Four lengthwise members tie the corner legs of a floor-standing machine frame, two at the top and two at the bottom; 400 are needed a year. The legs are 60 mm square and stand 1,110 mm apart, face to face. Measured from mid-length, each upper member carries four table pads at ±160 and ±470 mm, 40 mm wide and 60 mm long, with 430 N on each. Their M10 threads are cut right through after the pads are joined on, so drill and tap need somewhere to run out. The lower members take the forks when the 650 kg machine is lifted, on a flat bar 40 mm wide and 680 mm long that is welded under the middle of each: two forks with their centres 450 mm apart, 1,600 N each. Paint and washing liquid must be able to leave them. One part should serve both levels.

The member must stay straight under the table and survive lifting. I saw it from 60 × 60 × 5 mm box section in S235, 1,110 mm long, which meets the legs flush and welds without preparation.

Under four pads of 430 N it sags 0.25 mm. A 40 × 40 × 3 mm tube has less than a fifth of the second moment and would sag about 1.3 mm.

Lifting is the harder case for stress: 1,600 N × 330 mm = 528 N·m. At a section weakened by a hole, with about 14,300 mm³, that is 37 MPa, far below the 235 MPa yield.

Four 16 mm holes go through one wall only, at ±160 and ±470 mm. At the top they lie under the pads, and drill and tap run out into them. At the bottom the same tube lies turned over; the fork bar closes the holes at ±160 mm, and the tube drains through those at ±470 mm.

CAD program (build123d, mm):

```python
"""Long tube. Drill and tap run out into the holes under the pads; the sill tubes lie the other way up, and drain by them."""

from build123d import *

DEPTH = 1280
RETURN = 25  # from the machine's outer face in to the frame
TUBE = 60
TUBE_WALL = 5
FRAME_Y = DEPTH / 2 - RETURN - TUBE / 2
PAD_Y = (-470, -160, 160, 470)
ORIGIN = [(0, 0)]
CUT = Mode.SUBTRACT
STANDING = (Align.CENTER, Align.CENTER, Align.MIN)


def block(size, z0, z1, at=ORIGIN, r=0, mode=Mode.ADD, on=Plane.XY):
    """Extrudes a rectangle with corners of radius r at each point."""
    with BuildSketch(on.offset(z0)) as plan:
        with Locations(*at):
            RectangleRounded(size[0], size[1], r) if r else Rectangle(size[0], size[1])
    extrude(plan.sketch, z1 - z0, dir=on.z_dir, mode=mode)


def boss(d, z0, z1, at=ORIGIN, mode=Mode.ADD, on=Plane.XY):
    with Locations(*[on.location * Pos(x, y, min(z0, z1)) for x, y in at]):
        Cylinder(d / 2, abs(z1 - z0), align=STANDING, mode=mode)


def hole(d, z0, z1, at=ORIGIN, on=Plane.XY):
    boss(d, z0, z1, at, CUT, on)


def box_tube(size, wall, z0, z1, r=0):
    r = r or 1.5 * wall
    block(size, z0, z1, r=r)
    block((size[0] - 2 * wall, size[1] - 2 * wall), z0, z1, r=r - wall, mode=CUT)


def frame_tube(length):
    box_tube((TUBE, TUBE), TUBE_WALL, -length / 2, length / 2)


LONG_L = 2 * FRAME_Y - TUBE
TUBE_TOP = Plane.ZX  # a lying tube's upper wall: along the tube, across it, up
PAD_HOLE, PAD_HOLES = 16, [(y, 0) for y in PAD_Y]

with BuildPart() as tube:
    frame_tube(LONG_L)
    hole(PAD_HOLE, 0, TUBE, PAD_HOLES, TUBE_TOP)

result = tube.part
```
